This upright joins a robot's bottom plate to the deck 189 mm above it, 400 a year; a shove on the tower puts 400 N up or down on its deck screws. From the plate's top, the wheel axle and the outer face, M5 plate threads lie 18 mm out at ±42 and ±85, deck screws (M5) 20 mm in at 0 and ±150, M6 ties to shelf and spring bridge at ±64, 106 up, the shelf's rail inside from 86 to 96 up, and 25 mm cable grommets at ±35, 162 up. Outside it takes two M4 devices (76 x 124 high, at ±127, 111 up) or, across the robot, a board on six M3 posts (84 x 100, at -127, 111 up); castors need 38 mm of height beyond ±110, and the motor's lead 50 x 55 high at 0, with an M4 clip 77 up.

The upright is a Z in 3 mm S235, laser-cut and folded: a foot 27 mm outward, a web, and a lip 32 mm inward under the deck. All interfaces then lie on three flat faces of one piece.

The 400 N spreads over three deck screws. Each puts 133 N at 18.5 mm from the web's middle, 2.5 N m. On 40 mm of lip that is about 41 MPa.

The foot is 200 mm long. Beyond it the web starts 42 mm up, which clears the castors. A notch 56 mm long and 62 high lets the motor's lead past.

The foot has slots of 7.5 x 5.5 across the robot, so folding scatter is taken up when the pair is set to the shelf. Deck, device and clip holes take pressed-in nuts, since no hand reaches behind them later. Every frame has both the device and the board pattern, so one piece serves either side.

The model, in OpenSCAD:

```openscad
// Side frame.

$fn = 96;
eps = 0.01;

CLEAR_5 = 5.5;  // ISO 273 medium
CLEAR_6 = 6.6;
CLINCH_4 = 5.4;  // self-clinching nuts: shank
CLINCH_5 = 6.4;
STANDOFF_D = 4.2;
SLOT_L = 7.5;  // slots for M5 that take up the scatter of folded pieces

// Corners of a hole pattern; a pitch of 0 gives a pair.
function ends(d) = d == 0 ? [0] : [-d / 2, d / 2];
function grid(dx, dy, at = [0, 0]) = [for (x = ends(dx), y = ends(dy)) at + [x, y]];

PLATE_T = 5;
PLATE_Z = 33;
CHASSIS_Z = PLATE_Z + PLATE_T;
STEEL_T = 3;
DECK_Z = 227;
FRAME_X = 100;
FRAME_FOOT = 27;
FRAME_LIP = 32;
FRAME_L = 356;
FRAME_FOOT_L = 200;
WING_Z = 80;
LEAD_WAY = 56;  // the motor's lead passes the frame here
LEAD_WAY_TOP = 100;
FOOT_HOLES = [for (y = [-85, -42, 42, 85]) [118, y]];
LIP_HOLES = [for (y = [-150, 0, 150]) [80, y]];
WING_Y = 127;  // driver, fuse block and controller board
WING_MID_Z = 149;
WING_PITCH = [76, 124];
GROMMET_Y = 35;
GROMMET_Z = 200;
GROMMET_HOLE = 25;
TIE_Y = 64;  // screws through spring bridge, frame and shelf
TIE_Z = 144;
LOOP_Z = 126;
P_CLIP_REACH = 11;
BOARD_PITCH = [84, 100];
BOARD_HOLES = concat(grid(BOARD_PITCH[0], BOARD_PITCH[1]), grid(BOARD_PITCH[0], 0));
FRAME_H = DECK_Z - CHASSIS_Z;
BEND_R = STEEL_T;  // inside of the folds

FRAME_WING_HOLES = [
    for (y = [-WING_Y, WING_Y])
        for (p = grid(WING_PITCH[0], WING_PITCH[1], [y, WING_MID_Z - CHASSIS_Z])) p
];
BOARD_POSTS = [for (p = BOARD_HOLES) p + [-WING_Y, WING_MID_Z - CHASSIS_Z]];
P_CLIP_HOLE = [0, LOOP_Z - P_CLIP_REACH - CHASSIS_Z];

function arc(c, r, from, to, n = 24) =
    [for (i = [0:n]) let (a = from + (to - from) * i / n) c + r * [cos(a), sin(a)]];

// The section of the folded strip: foot, wall and lip.
module frame_section() {
    outer = BEND_R + STEEL_T;
    foot_bend = [BEND_R, outer];
    lip_bend = [-outer, FRAME_H - outer];
    polygon(concat(
        [[FRAME_FOOT, 0], [FRAME_FOOT, STEEL_T]],
        arc(foot_bend, BEND_R, 270, 180),
        arc(lip_bend, outer, 0, 90),
        [[-FRAME_LIP, FRAME_H], [-FRAME_LIP, FRAME_H - STEEL_T]],
        arc(lip_bend, BEND_R, 90, 0),
        arc(foot_bend, outer, 180, 270)
    ));
}

module rounded_rectangle(w, h, r) {
    offset(r = r) square([w - 2 * r, h - 2 * r], center = true);
}

module slot(l, d) {
    hull()
        for (x = [-1, 1] * (l - d) / 2)
            translate([x, 0]) circle(d = d);
}

// Places a drawing of y and z upright, with its face towards +x.
module on_wall() {
    rotate([90, 0, 90]) children();
}

// Holes that go down from z = 0.
module bore(points, d, depth) {
    for (p = points)
        translate([p[0], p[1], -depth - eps])
            cylinder(d = d, h = depth + 2 * eps);
}

difference() {
    rotate([90, 0, 0])
        linear_extrude(FRAME_L, center = true) frame_section();

    // room for the castor bridges and the motor's lead
    on_wall()
        linear_extrude(2 * (FRAME_LIP + eps), center = true) {
            for (p = grid(FRAME_L, 0))
                translate(p)
                    rounded_rectangle(FRAME_L - FRAME_FOOT_L, 2 * (WING_Z - CHASSIS_Z), 8);
            rounded_rectangle(LEAD_WAY, 2 * (LEAD_WAY_TOP - CHASSIS_Z), 8);
        }

    // the frames are set to the shelf
    for (p = FOOT_HOLES)
        translate([p[0] - FRAME_X, p[1], -eps])
            linear_extrude(STEEL_T + 2 * eps) slot(SLOT_L, CLEAR_5);

    on_wall() {
        bore(grid(2 * GROMMET_Y, 0, [0, GROMMET_Z - CHASSIS_Z]), GROMMET_HOLE, STEEL_T);
        bore(grid(2 * TIE_Y, 0, [0, TIE_Z - CHASSIS_Z]), CLEAR_6, STEEL_T);
        bore(concat(FRAME_WING_HOLES, [P_CLIP_HOLE]), CLINCH_4, STEEL_T);
        bore(BOARD_POSTS, STANDOFF_D, STEEL_T);
    }
    translate([0, 0, FRAME_H])
        bore([for (p = LIP_HOLES) p - [FRAME_X, 0]], CLINCH_5, STEEL_T);
}
```
